A servo motor in a robot's elbow drives a wheel of module 2 with 72 teeth through this pinion, at a centre distance of 114 mm, with up to 35 N m and about 3,000 rpm in grease. Measured from the motor's flange, the wheel's teeth lie between 54 and 72 mm, and a larger wheel of 160 mm diameter on the same axis begins at 77 mm; the motor's 24 mm shaft has its shoulder at 5 mm and its end at 40 mm, with an 8 mm key, an M6 thread and an end washer 30 mm across. Pinion and motor must come out together through a cored opening of 100 mm, and 3,000 are made a year.

The centre distance fixes 42 teeth: 2 × (72 + 42) / 2 = 114 mm. The blank is 88 mm across and so passes the 100 mm opening. Its teeth run from 53 to 73 mm, 1 mm past the wheel on each side, and stop 4 mm before the larger wheel.

The motor's shaft ends at 40 mm, well short of the teeth, so a 42 mm hub carries them forward. The 24 mm bore ends at 43 mm in a 32 mm counterbore. There the end washer presses on the pinion and not on the shaft, and clamps it against the shoulder.

At 35 N m the teeth see 35 / 0.042 = 830 N, a light load. Case-hardened 16MnCr5 is chosen for wear. The teeth are hobbed and left 0.09 mm thin to allow for distortion in the quench, since only the bore is ground afterwards. The keyway is broached.

The model, in build123d:

```python
"""J5 pinion."""

import math
from typing import NamedTuple
from build123d import *

PITCH = {4: 0.7, 5: 0.8, 6: 1, 8: 1.25, 10: 1.5, 12: 1.75, 16: 2, 20: 2.5, 24: 3}
CLEARANCE = {4: 4.5, 5: 5.5, 6: 6.6, 8: 9, 10: 11, 12: 13.5, 16: 17.5, 20: 24}
SOCKET_HEAD = {4: (7, 3), 5: (8.5, 4), 6: (10, 5), 8: (13, 6), 10: (16, 8), 12: (18, 10), 16: (24, 14), 20: (30, 17)}
KEY = {5: (5, 3, 2.3), 6: (4, 2.5, 1.6), 8: (7, 4, 3.3), 10: (8, 5, 3.3)}  # DIN 6885 by width, 6 in the low form: height, depth in shaft and hub
STOCK = 3  # on cast faces that are machined
EDGE_BREAK = 0.5  # the chamfer on cut edges that a hand meets; small pieces are tumbled instead
ORIGIN = ((0, 0),)


def facing(way, x=0, y=0, z=0):
    """The plane through a point that looks one way; on upright planes the second axis is z."""
    normal, across = {"+x": ((1, 0, 0), (0, 1, 0)), "-x": ((-1, 0, 0), (0, -1, 0)), "+y": ((0, 1, 0), (-1, 0, 0)),
                      "-y": ((0, -1, 0), (1, 0, 0)), "+z": ((0, 0, 1), (1, 0, 0)), "-z": ((0, 0, -1), (1, 0, 0))}[way]
    return Plane((x, y, z), x_dir=across, z_dir=normal)


def polar(radius, angle):
    return radius * math.cos(math.radians(angle)), radius * math.sin(math.radians(angle))


def bolt_circle(d, count, start=None):
    """Evenly spaced points; without a start angle they straddle the first axis."""
    return [polar(d / 2, (180 / count if start is None else start) + 360 * k / count) for k in range(count)]


def oblong(u0, u1, v0, v1, radius=0):
    return [(u0, v0, radius), (u1, v0, radius), (u1, v1, radius), (u0, v1, radius)]


def octagon(flats, radius):
    return [(u, v, radius) for u, v in bolt_circle(flats / math.cos(math.pi / 8), 8)]


class Holes(NamedTuple):
    """Holes from a plane inward. Kinds: drill, flat (counterbore), ream, tap. A bare one lies open to the hand, and is countersunk."""
    plane: Plane
    points: list
    d: float
    depth: float
    kind: str = "drill"
    through: bool = False
    fine: float = 0
    bare: bool = False

    @property
    def pitch(self):
        return self.fine or PITCH[self.d]

    @property
    def pilot_depth(self):
        return self.depth + (0 if self.through else 2 * self.pitch)


class Seat(NamedTuple):
    """A round machined face or bore, from its floor outward. A fit has a lead-in at its mouth."""
    plane: Plane
    d: float
    height: float
    cored: float = 0  # diameter that is open before the cut
    lead: float = 0
    points: list = ORIGIN


class Flat(NamedTuple):
    """An oblong machined face."""
    plane: Plane
    u0: float
    u1: float
    v0: float
    v1: float
    height: float = STOCK


class Groove(NamedTuple):
    """A circlip's groove in a bore, from its inner flank outward."""
    plane: Plane
    d: float
    width: float


class Trough(NamedTuple):
    """A cast hollow whose floor and walls are milled."""
    floor: Flat
    depth: float

    @property
    def outline(self):
        return oblong(*self.floor[1:5], 10)

    @property
    def plane(self):
        return self.floor.plane


class Neck(NamedTuple):
    """A groove round a turned piece, from the diameter over it down to d."""
    over: float
    d: float
    start: float
    end: float


class Gland(NamedTuple):
    """An O-ring's groove in a face, along an outline."""
    plane: Plane
    outline: list


class RoundGland(NamedTuple):
    """Likewise along a circle."""
    plane: Plane
    d: float

    @property
    def ring(self):
        """Bore and cord of its O-ring."""
        return self.d - LID_CORD, LID_CORD

    @property
    def place(self):
        return self.plane.offset(LID_CORD / 2 - GLAND_DEPTH).location


class Rebate(NamedTuple):
    """A face behind a flange, outside an outline; a disc cutter reaches it from the flange's front, toward which the plane looks."""
    plane: Plane
    outline: list
    reach: float
    width: float


class Rim(NamedTuple):
    """The broken edge of a face, round its outline or round a hollow in it."""
    plane: Plane
    outline: list
    hollow: bool = False


class RoundRim(NamedTuple):
    """Likewise along circles."""
    plane: Plane
    d: float
    hollow: bool = False
    points: list = ORIGIN


class Bolts(NamedTuple):
    """Socket screws across a joint face, whose normal points to their heads."""
    plane: Plane
    points: list
    m: int
    length: float
    grip: float
    washer: float = 0

    @property
    def tapped(self):
        return Holes(self.plane, self.points, self.m, math.ceil(self.length - self.grip - self.washer + 1.5 * PITCH[self.m]), "tap")

    @property
    def clear(self):
        return Holes(self.plane.offset(self.grip), self.points, CLEARANCE[self.m], self.grip, through=True)

    def tapped_through(self, wall):
        return Holes(self.plane, self.points, self.m, wall, "tap", True)

    def sunk(self, depth):
        return Holes(self.plane.offset(self.grip + depth), self.points, SOCKET_HEAD[self.m][0] + 1.5, depth, "flat")

    @property
    def places(self):
        return [self.plane.location * Pos(u, v, self.grip + self.washer) for u, v in self.points]


class Round(NamedTuple):
    """A turned piece: steps of (diameter, from, to) along z, with a chamfer on each corner that stands out."""
    outside: list
    inside: list = ()
    chamfer: float = 0.5

    def line(self, inner=False):
        steps, way, points = self.inside if inner else self.outside, -1 if inner else 1, []
        for k, (d, start, end) in enumerate(steps):
            for z, other, inward in ((start, k - 1, 1), (end, k + 1, -1)):
                rise = way * (d - steps[other][0]) / 2 if 0 <= other < len(steps) else math.inf
                corner = [(d / 2 - way * self.chamfer, z), (d / 2, z + inward * self.chamfer)]
                points += corner[::inward] if rise > 2 * self.chamfer else [(d / 2, z)]
        return points

    @property
    def profile(self):
        return self.line() + (self.line(True)[::-1] or [(0, self.outside[-1][2]), (0, self.outside[0][1])])


class Spur(NamedTuple):
    """An involute spur gear, cut on the largest step of its blank; key is the width of its keyway.
    The flanks are thinned for the quench in place of being ground"""
    module: float
    teeth: int
    blank: Round
    key: int = 0
    backlash: float = 0.09

    @property
    def face(self):
        return max(self.blank.outside)[1:]

    @property
    def bore(self):
        return min(self.blank.inside)


def tooth_angle(module, teeth, backlash, radius, degrees=20):
    """Half the angle that an involute tooth spans at a radius."""
    pitch, rack = module * teeth / 2, math.radians(degrees)
    pressure = math.acos(min(1, pitch * math.cos(rack) / radius))
    return (math.pi * module / 2 - backlash) / (2 * pitch) + math.tan(rack) - rack - math.tan(pressure) + pressure


class Motor(NamedTuple):
    """An AC servo motor: flange face at z = 0, shaft toward -z, sockets toward +y."""
    square: float
    length: float
    flange: float
    circle: float
    bolt: int
    spigot: float
    shaft: float
    shaft_length: float
    key: int
    end_screw: int
    cap: float
    cap_height: float
    cap_step: tuple  # diameter of the crown, and where it begins
    cap_corner: float
    seal: float

    def bolts(self, plane):
        return Bolts(plane, bolt_circle(self.circle, 4), self.bolt, self.flange + 1.5 * self.bolt, self.flange)

    @property
    def cap_bolts(self):
        return Bolts(Plane.XY.offset(self.length), bolt_circle(self.cap + 11, 4, 0), 4, 12, CAP_BRIM)

    @property
    def cap_gland(self):
        """It lies under the cap's wall, which keeps the brim flat between the screws"""
        return Gland(facing("-z"), octagon(self.cap, self.cap_corner))

    @property
    def sockets(self):
        """Mouths of the power and the pulse coder socket."""
        return [(0, self.square / 2 + 14, self.length - back) for back in (70, 22)]


CAP_BRIM = 5
WRIST_MOTOR = Motor(square=130, length=255, flange=13, circle=145, bolt=8, spigot=110, shaft=24, shaft_length=40, key=8, end_screw=6, cap=108, cap_height=60, cap_step=(94, 26), cap_corner=36, seal=114.4)
MOTOR_SHOULDER = 5  # the shaft's shoulder stands this far before the flange
LID_CORD, GLAND_WIDTH, GLAND_DEPTH = 2.4, 3, 1.85  # O-rings under lids and caps
J5_PINION = Spur(2, 42, Round([(42, MOTOR_SHOULDER, 53), (88, 53, 73)], [(24, MOTOR_SHOULDER, 43), (32, 43, 73)]), WRIST_MOTOR.key)


def corners(points):
    """For each corner (u, v) or (u, v, radius) of an outline: where it begins, its arc's middle and centre, and where it ends."""
    found = []
    for before, at, after in zip([points[-1], *points], points, [*points[1:], points[0]]):
        corner, radius = Vector(at[:2]), at[2] if len(at) > 2 else 0
        if not radius:
            found.append((corner, None, None, corner))
            continue
        back, on = (Vector(before[:2]) - corner).normalized(), (Vector(after[:2]) - corner).normalized()
        half, inward = math.radians(back.get_angle(on)) / 2, (back + on).normalized()
        centre = corner + inward * (radius / math.sin(half))
        found.append((corner + back * (radius / math.tan(half)), centre - inward * radius, centre, corner + on * (radius / math.tan(half))))
    return found


def sketch(points, plane=Plane.XY):
    bends = corners(points)
    with BuildSketch(plane) as flat:
        with BuildLine():
            for (start, middle, _, end), following in zip(bends, [*bends[1:], bends[0]]):
                if middle is not None:
                    ThreePointArc(start, middle, end)
                if (following[0] - end).length > 1e-6:
                    Line(end, following[0])
        make_face()
    return flat.sketch


def turned(points, plane=Plane.XY, mode=Mode.ADD):
    """Revolves a profile of (radius, height) about the plane's normal."""
    section = Plane(plane.origin, x_dir=plane.x_dir, z_dir=-plane.y_dir)
    return revolve(sketch(points, section), Axis(plane.origin, plane.z_dir), mode=mode)


def slab(points, plane, thickness, edge=0, far_edge=0, draft=0, mode=Mode.ADD):
    """Extrudes an outline; edge rounds both rims, far_edge only the far one."""
    with BuildPart() as piece:
        extrude(sketch(points, plane), thickness, dir=plane.z_dir, taper=draft)
        ends = piece.faces().filter_by(plane).sort_by(Axis(plane.origin, plane.z_dir))
        if edge or far_edge:
            fillet(ends.edges() if edge else ends[-1].edges(), edge or far_edge)
    return add(piece.part, mode=mode)


def rods(d, start, end, plane=Plane.XY, points=ORIGIN, bore=0, mode=Mode.ADD):
    """Cylinders or tubes along the plane's normal."""
    with BuildSketch(plane.offset(start)) as flat:
        with Locations(*points):
            Circle(d / 2)
            if bore:
                Circle(bore / 2, mode=Mode.SUBTRACT)
    return extrude(flat.sketch, end - start, dir=plane.z_dir, mode=mode)


def edge_wedge(rim):
    """What the chamfer takes off a rim that lies at z = 0."""
    with BuildPart() as wedge:
        if isinstance(rim, RoundRim):
            r, out = rim.d / 2, -EDGE_BREAK if rim.hollow else EDGE_BREAK
            turned([(r - 2 * out, EDGE_BREAK), (r + out, EDGE_BREAK), (r + out, -2 * EDGE_BREAK)])
        else:
            def grown(by, z):
                return offset(sketch(rim.outline, Plane.XY.offset(z)), by, kind=Kind.INTERSECTION, mode=Mode.PRIVATE)

            extrude(grown(2 * EDGE_BREAK, -2 * EDGE_BREAK), 3 * EDGE_BREAK, dir=(0, 0, 1), taper=45 * rim.hollow)
            if rim.hollow:
                mirror(about=Plane.XY.offset(-EDGE_BREAK / 2), mode=Mode.REPLACE)
            else:
                extrude(grown(EDGE_BREAK, -2 * EDGE_BREAK), 4 * EDGE_BREAK, dir=(0, 0, 1), taper=45, mode=Mode.SUBTRACT)
    return wedge.part


def machine(cuts):
    """Cuts faces, seats, grooves, holes and edge breaks."""
    waste, wedges, aside = [], [], {"mode": Mode.PRIVATE}
    for cut in cuts:
        if isinstance(cut, Flat):
            waste.append(slab(oblong(*cut[1:5], 9), cut.plane, cut.height + 0.5, **aside))
        elif isinstance(cut, Trough):
            waste.append(slab(cut.outline, cut.plane, cut.depth + 0.5, **aside))
        elif isinstance(cut, Groove):
            waste.append(rods(cut.d, 0, cut.width, cut.plane, **aside))
        elif isinstance(cut, Neck):
            waste.append(rods(cut.over + 1, cut.start, cut.end, bore=cut.d, **aside))
        elif isinstance(cut, Gland):
            outer, inner = (offset(sketch(cut.outline, cut.plane), side * GLAND_WIDTH / 2, **aside) for side in (1, -1))
            waste.append(extrude(outer - inner, GLAND_DEPTH, dir=-cut.plane.z_dir, **aside))
        elif isinstance(cut, RoundGland):
            waste.append(rods(cut.d + GLAND_WIDTH, -GLAND_DEPTH, 0, cut.plane, bore=cut.d - GLAND_WIDTH, **aside))
        elif isinstance(cut, Rebate):
            kept = sketch(cut.outline, cut.plane)
            waste.append(extrude(offset(kept, cut.reach, **aside) - kept, cut.width, dir=-cut.plane.z_dir, **aside))
        elif isinstance(cut, (Rim, RoundRim)):
            wedges += [cut.plane.location * Pos(*point) * edge_wedge(cut) for point in getattr(cut, "points", ORIGIN)]
        elif isinstance(cut, Seat) and cut.lead:
            r, top = cut.d / 2, cut.height
            waste.append(turned([(0, 0), (r, 0), (r, top - cut.lead), (r + cut.lead + 0.2, top + 0.2), (0, top + 0.2)], cut.plane, **aside))
        elif isinstance(cut, Seat):
            waste.append(rods(cut.d, 0, cut.height + 0.5, cut.plane, cut.points, **aside))
        else:
            waste.append(rods(cut.d, -cut.depth - cut.through, 0.5, cut.plane, cut.points, **aside))
            if cut.kind == "tap" and not cut.through:
                waste.append(rods(cut.d - cut.pitch, -cut.pilot_depth, 0, cut.plane, cut.points, **aside))
            if cut.bare:
                wedges += [cut.plane.location * Pos(*point) * edge_wedge(RoundRim(cut.plane, cut.d, True)) for point in cut.points]
    for solids in filter(None, (waste, wedges)):
        add(solids, mode=Mode.SUBTRACT)


def hub_keyway(width, bore, start, end):
    slab(oblong(0, bore / 2 + KEY[width][2], -width / 2, width / 2), Plane.XY.offset(start), end - start, mode=Mode.SUBTRACT)


gear = J5_PINION
cuts = ()

pitch = gear.module * gear.teeth / 2
root, tip = pitch - 1.25 * gear.module, pitch + 1.1 * gear.module
foot = max(pitch * math.cos(math.radians(20)), pitch - gear.module)
flank = [polar(r, math.degrees(tooth_angle(gear.module, gear.teeth, gear.backlash, r)) - 180 / gear.teeth) for r in (root, foot, pitch, tip)]
other = [(x, -y) for x, y in flank]
with BuildSketch() as gap:
    with BuildLine():
        Polyline(flank[1], flank[0], other[0], other[1])
        ThreePointArc(*flank[1:])
        ThreePointArc(*other[1:])
        Line(flank[3], other[3])
    make_face()
with BuildPart() as wheel:
    turned(gear.blank.profile)
    with BuildSketch(Plane.XY.offset(gear.face[0] - 1)):
        with PolarLocations(0, gear.teeth, 180 / gear.teeth):
            add(gap.sketch)
    extrude(amount=gear.face[1] - gear.face[0] + 2, mode=Mode.SUBTRACT)
    if gear.key:
        hub_keyway(gear.key, *gear.bore)
    machine(cuts)

result = wheel.part
```
